Job: close the openings left where a vacuum oven's two pipe nipples come out of the cabinet's left side into the control housing. It keeps insulation and warm air out of the wiring space. Sizes are in mm, forward from the cabinet's rear and up or down from the nipples' common centreline.

- Cabinet side: a slot 16 high, open at the rear and ending 150 forward.
- Nipples: at 105 and 142 forward, 12.7 in diameter where they cross the side. Farther out each has a hexagon, 19.6 over its corners. They are in place before the cover, and shift about 1 as the chamber heats.
- Housing back: a sheet square to the side, its inner face 1.2 forward. A notch in it is 26 high and reaches 26 out from the side. The housing is pushed on from the left after the cover.
- A grommet of 25 diameter sits 52 forward and 36 down.

It carries only its own weight, and comes off when the chamber is drawn out for service. 600 a year.

Two openings at right angles need closing, so one sheet is folded into an angle. The long face lies on the cabinet's side and covers the slot. The flange, 34 mm deep, covers the housing's notch and overlaps its outer end by 8 mm. It stands 0.6 mm clear of the housing's back, so the housing can slide past.

The cover goes on over nipples that are already there. Its two holes are therefore 21 mm, enough for hexagons of 19.6 mm over the corners. They also leave about 4 mm of air round each hot barrel, well above its 1 mm of movement. But where these rings lie over the slot they would stay open, about 300 mm² in all, and let warm air and loose fibres into the wiring space. So once the cover is screwed on, and before the housing follows, each barrel gets a slit washer of silicone sponge, 12.7 mm bore, 30 mm outside and 6 mm thick, pushed into the 3.8 mm between cover and hexagon. The hexagon presses the washer's middle 2.2 mm toward the hole, which holds its rim on the cover; 1.2 mm of that is left if the barrel moves 1 mm outward. For service the washers come off before the cover.

At 44 mm high it leaves room for screws above and below the slot, and its lower edge still clears the grommet by 1.5 mm. Two screws hold it near the rear and one beyond the slot's front end, so it comes off easily for service.

With no load to carry, 1.2 mm DC01 is enough: laser cut, folded and powder coated.

The model, in build123d:

```python
"""Port cover. Closes the slot in the cabinet's side and, with its flange, the notch in the housing's back.
x runs forward from the cabinet's rear, -y outward from its side, and z up from the bench; the nipples' centreline lies at z = PORT_Z."""

from build123d import *

X, Y, Z = Vector(1, 0, 0), Vector(0, 1, 0), Vector(0, 0, 1)
SIDES = (-1, 1)
SHEET = 1.2
BEND = 2 * SHEET  # outside radius
PANEL_PLAY = 0.6  # between the flange and the housing's back
CLEAR = {3: 3.4, 4: 4.5, 4.2: 4.8, 5: 5.5, 6: 6.6, 6.35: 7, 8: 9}
PORT_Z, VACUUM_PORT_X, VENT_PORT_X = 325, 142, 105
PORT_COVER_ENDS, PORT_COVER_H, PORT_COVER_FLANGE = (SHEET + PANEL_PLAY, 172), 44, 34
PORT_SCREWS = [(32, 0, PORT_Z - 15), (32, 0, PORT_Z + 15), (164, 0, PORT_Z)]
NIPPLE_HOLE = 21  # passes the hexagons; a slit washer of silicone sponge then closes the ring round each barrel


def seat(point, way=Z, across=None):
    """A place whose z axis points along way and whose x axis lies along across."""
    return Plane(origin=point, x_dir=across, z_dir=way).location


def slab(xs, ys, zs, mode=Mode.ADD):
    with Locations((min(xs), min(ys), min(zs))):
        Box(*(abs(b - a) for a, b in (xs, ys, zs)), align=Align.MIN, mode=mode)


def holes(points, way, d, depth=5):
    with Locations(*[seat(p, way) for p in points]):
        Hole(d / 2, depth)


def flange(a, b, inward, up, height, t=SHEET, radius=None, mitre=(0, 0), ears=0):
    """A square bend and its leg along the outside edge a-b. The face it is folded from lies toward inward.
    mitre cuts the leg's ends back; ears lengthen them to close a box corner."""
    a, b, outer = Vector(a), Vector(b), (radius or t) + t
    along, length = (b - a).normalized(), (b - a).length
    with BuildPart() as fold:
        with BuildSketch(Plane(a + (inward + up) * outer, x_dir=inward, z_dir=inward.cross(up))):
            Circle(outer)
            Circle(outer - t, mode=Mode.SUBTRACT)
            Rectangle(outer, outer, align=Align.MAX, mode=Mode.INTERSECT)
        extrude(amount=length, dir=along)
        with BuildSketch(Plane(a, x_dir=along, z_dir=along.cross(up))):
            Polygon((-ears, outer), (length + ears, outer), (length + ears - mitre[1], height), (mitre[0] - ears, height), align=None)
        extrude(amount=t, dir=inward)
    return fold.part


(x0, x1), zs = PORT_COVER_ENDS, [PORT_Z + s * PORT_COVER_H / 2 for s in SIDES]
with BuildPart() as cover:
    slab((x0 + BEND, x1), (-SHEET, 0), zs)
    fillet(cover.edges().filter_by(Axis.Y).group_by(Axis.X)[-1], 3)
    add(flange(*[(x0, 0, z) for z in zs], X, -Y, PORT_COVER_FLANGE))
    holes([(x, 0, PORT_Z) for x in (VACUUM_PORT_X, VENT_PORT_X)], Y, NIPPLE_HOLE)
    holes(PORT_SCREWS, Y, CLEAR[4.2])

result = cover.part
```
